Design the flexible cup of a vacuum gripper that lifts carton board and textured plastic indoors at 15 to 40 C. It hangs on a metal spigot under a 19 mm collar. From the collar's underside, the spigot tapers from 15.8 to 14 mm in 2.5 mm, has an 18 mm square-faced ridge at 6 mm, and ends at 9 mm in a rounded 15 mm nose with the air bore.

The free cup may reach 30 mm below the collar and must seal within a 60 mm patch, on flat work or domes of 35 mm radius, without the metal touching. It must hold 78 N at -60 kPa and 109 N at -90 kPa, give 10 mm of stroke for 20 N of push, follow 10 degrees of slope and spring back. Worn cups are swapped by hand without glue. Volume is 20,000 a year.

Abrasive board and repeated folding point to polyurethane, here TPU of 60 Shore A, injection moulded in one shot so that no bond lies in a bend.

Holding 78 N at -60 kPa needs a 41 mm vacuum circle. The 53 mm lip seals outside about 44 mm. Its cone gives only 4.9 mm of travel, so one 46 mm fold supplies the rest of an 11 mm stroke. The lower cone thins to 1.4 mm and bends first; the upper one stays near 2 mm to carry the pull.

The 13.2 mm neck bore stretches 6% on the shank. Its 6.9 mm wall resists opening over the ridge, which sits in an 18.4 mm pocket.

Six stops reach 3 mm below the metal nose and meet the work first. Sixteen sunk channels keep air moving under the flattened lip and end 4 mm inside its rim. Eight low domes mark the lip's top. Pull-off and push forces need testing.

The part in build123d (millimetres):

```python
"""Bellows. The cup, one moulding: neck, upper cone, fold, lower cone, waist and lip.

z = 0 is the plane in which the free lip meets the work; the collar's underside is at z = 27.
"""

from math import cos, radians, sin, tan
from build123d import *

CUP_H = 27
LIP_D, LIP_EDGE = 53, 2
LIP_SLOPE = 25.5
DOMES, DOME_CIRCLE = 8, 41.6
DOME_D, DOME_H = 3.4, 0.5
WAIST_D, WAIST_R = 33, 1.8
LOWER_SLOPE = 44
FOLD_D, FOLD_Z, BEAD_R = 46, 14, 1.5
TROUGH_R = 1
UPPER_SLOPE = 32
SHOULDER_D, SHOULDER_Z, SHOULDER_R = 28, 19.9, 0.5
NECK_D, NECK_H, NECK_BLEND_R = 27, 5.8, 3
WAIST_WALL = 1.6
UNDER_SLOPE = 27.5  # the lip thickens to 2 at its rim
LOWER_INSIDE_SLOPE = 42  # the lower cone thins to 1.4 at the fold
UPPER_INSIDE_SLOPE = 30
FOLD_INSIDE_R, INSIDE_R = 0.6, 0.5
POCKET_D = 18.4  # room for the spigot's ridge
STRETCH = 0.8  # the neck is drawn free, this much narrower than the spigot that it seals on
EAVES_D, EAVES_Z = 21, 19.4  # a circle on the inside of the upper cone
STOPS, STOP_CIRCLE, STOP_Z = 6, 22.8, 15  # rubber stops round the spigot; they keep flat and R29 work off the metal
STOP_L, STOP_W, STOP_DRAFT = 6.5, 3.4, 5  # the air passes between them
CHANNELS, CHANNEL_R, CHANNEL_DEPTH = 16, 1, 0.35  # air ways under the flattened lip, sunk so that the rim stays down
CHANNEL_END_D, CHANNEL_L = 43, 9  # the smooth sealing band lies outside
ROOT = 0.3  # how far domes and stops reach into the wall
SHANK_D, GRIP_L = 14, 6
FLARE_D, FLARE_L = 15.8, 2.5  # the shank's root fills the neck's mouth, a funnel of 20 degrees


def toward(point, angle, distance):
    """The point that lies so far from point, in the direction of angle."""
    return point[0] + distance * cos(radians(angle)), point[1] + distance * sin(radians(angle))


def at_height(point, slope, z):
    """Where the line through point with that slope reaches z."""
    return point[0] + (z - point[1]) / tan(radians(slope)), z


def at_radius(point, slope, r):
    """Where the line through point with that slope reaches r."""
    return r, point[1] + (r - point[0]) * tan(radians(slope))


def crossing(p, p_slope, q, q_slope):
    """Where two such lines meet."""
    gap = at_radius(q, q_slope, p[0])[1] - p[1]
    return at_radius(p, p_slope, p[0] + gap / (tan(radians(p_slope)) - tan(radians(q_slope))))


def corner(sketch, point):
    return sketch.vertices().sort_by_distance((*point, 0))[0]


MOUTH_D = FLARE_D - STRETCH
LIP_RIM = (LIP_D / 2, LIP_EDGE)
WAIST_CENTRE = at_radius(toward(LIP_RIM, 90 - LIP_SLOPE, WAIST_R), -LIP_SLOPE, WAIST_D / 2 + WAIST_R)
OUTSIDE = WAIST_R
INSIDE = WAIST_R + WAIST_WALL


def waist(angle, radius):
    """A point on the bend of the waist; 180 degrees is its narrowest line."""
    return toward(WAIST_CENTRE, angle, radius)


def bend(start, end, radius):
    """Three points of an arc on the bend of the waist."""
    return [waist(angle, radius) for angle in (start, (start + end) / 2, end)]


shoulder, neck_foot = (SHOULDER_D / 2, SHOULDER_Z), (NECK_D / 2, CUP_H - NECK_H)
bead_low, bead_high = [(FOLD_D / 2 - BEAD_R, FOLD_Z + side * BEAD_R) for side in (-1, 1)]
cone_out, cone_in = waist(90 + LOWER_SLOPE, OUTSIDE), waist(90 + LOWER_INSIDE_SLOPE, INSIDE)
lip_top, lip_under = waist(270 - LIP_SLOPE, OUTSIDE), waist(270 - UNDER_SLOPE, INSIDE)
trough_low, trough_high = at_height(cone_out, LOWER_SLOPE, bead_low[1]), at_height(shoulder, -UPPER_SLOPE, bead_high[1])
eaves = at_radius((EAVES_D / 2, EAVES_Z), -UPPER_INSIDE_SLOPE, POCKET_D / 2)
fold_in = crossing(cone_in, LOWER_INSIDE_SLOPE, eaves, -UPPER_INSIDE_SLOPE)
bore, mouth, pocket = (SHANK_D - STRETCH) / 2, (MOUTH_D / 2, CUP_H), (POCKET_D / 2, CUP_H - GRIP_L)
dome_at = at_radius(LIP_RIM, -LIP_SLOPE, DOME_CIRCLE / 2)
channel_at = at_radius(lip_under, -UNDER_SLOPE, CHANNEL_END_D / 2)
with BuildPart() as dome:
    ball_r = (DOME_D**2 / 4 + DOME_H**2) / (2 * DOME_H)
    with Locations((0, 0, DOME_H - ball_r)):
        Sphere(ball_r)
    split(bisect_by=Plane.XY.offset(-ROOT))
with BuildPart() as channel:  # it runs out in the bend of the waist
    with Locations((0, 0, CHANNEL_DEPTH - CHANNEL_R)):
        Cylinder(CHANNEL_R, CHANNEL_L, rotation=(0, 90, 0), align=(Align.CENTER, Align.CENTER, Align.MAX))
        Sphere(CHANNEL_R, rotation=(0, 90, 0))
with BuildPart() as stop:
    with BuildSketch(Plane.XY.offset(eaves[1] + ROOT)):
        SlotOverall(STOP_L, STOP_W, rotation=90)
    extrude(amount=STOP_Z - eaves[1] - ROOT, taper=STOP_DRAFT)
    fillet(stop.edges().group_by(Axis.Z)[0], INSIDE_R)
with BuildPart() as bellows:
    with BuildSketch(Plane.XZ) as wall:
        with BuildLine():
            # Outside, from the lip's rim up to the neck
            Polyline((LIP_D / 2, 0), LIP_RIM, lip_top)
            ThreePointArc(bend(270 - LIP_SLOPE, 90 + LOWER_SLOPE, OUTSIDE))
            Polyline(cone_out, trough_low, bead_low)
            ThreePointArc(bead_low, (FOLD_D / 2, FOLD_Z), bead_high)
            Polyline(bead_high, trough_high, shoulder, neck_foot, (NECK_D / 2, CUP_H), mouth)
            # Funnel and stepped bore
            Polyline(mouth, (bore, CUP_H - FLARE_L), (bore, pocket[1]), pocket, eaves)
            # Chamber and the lip's underside
            Polyline(eaves, fold_in, cone_in)
            ThreePointArc(bend(90 + LOWER_INSIDE_SLOPE, 270 - UNDER_SLOPE, INSIDE))
            Polyline(lip_under, at_height(lip_under, -UNDER_SLOPE, 0), (LIP_D / 2, 0))
        make_face()
        for point, radius in ((trough_low, TROUGH_R), (trough_high, TROUGH_R), (shoulder, SHOULDER_R), (neck_foot, NECK_BLEND_R),
                              (fold_in, FOLD_INSIDE_R), (pocket, INSIDE_R)):
            fillet(corner(wall, point), radius)
    revolve(axis=Axis.Z)
    with PolarLocations(0, DOMES):
        with Locations(Location((dome_at[0], 0, dome_at[1]), (0, LIP_SLOPE, 0))):
            add(dome.part)
    with PolarLocations(0, CHANNELS, start_angle=180 / CHANNELS):
        with Locations(Location((channel_at[0], 0, channel_at[1]), (0, UNDER_SLOPE, 0))):
            add(channel.part, mode=Mode.SUBTRACT)
    with PolarLocations(STOP_CIRCLE / 2, STOPS, start_angle=180 / STOPS):
        add(stop.part)
    stop_roots = [edge for edge in bellows.edges(Select.NEW) if edge.center().Z > STOP_Z + 2 * INSIDE_R]
    fillet(stop_roots, INSIDE_R)

result = bellows.part
```
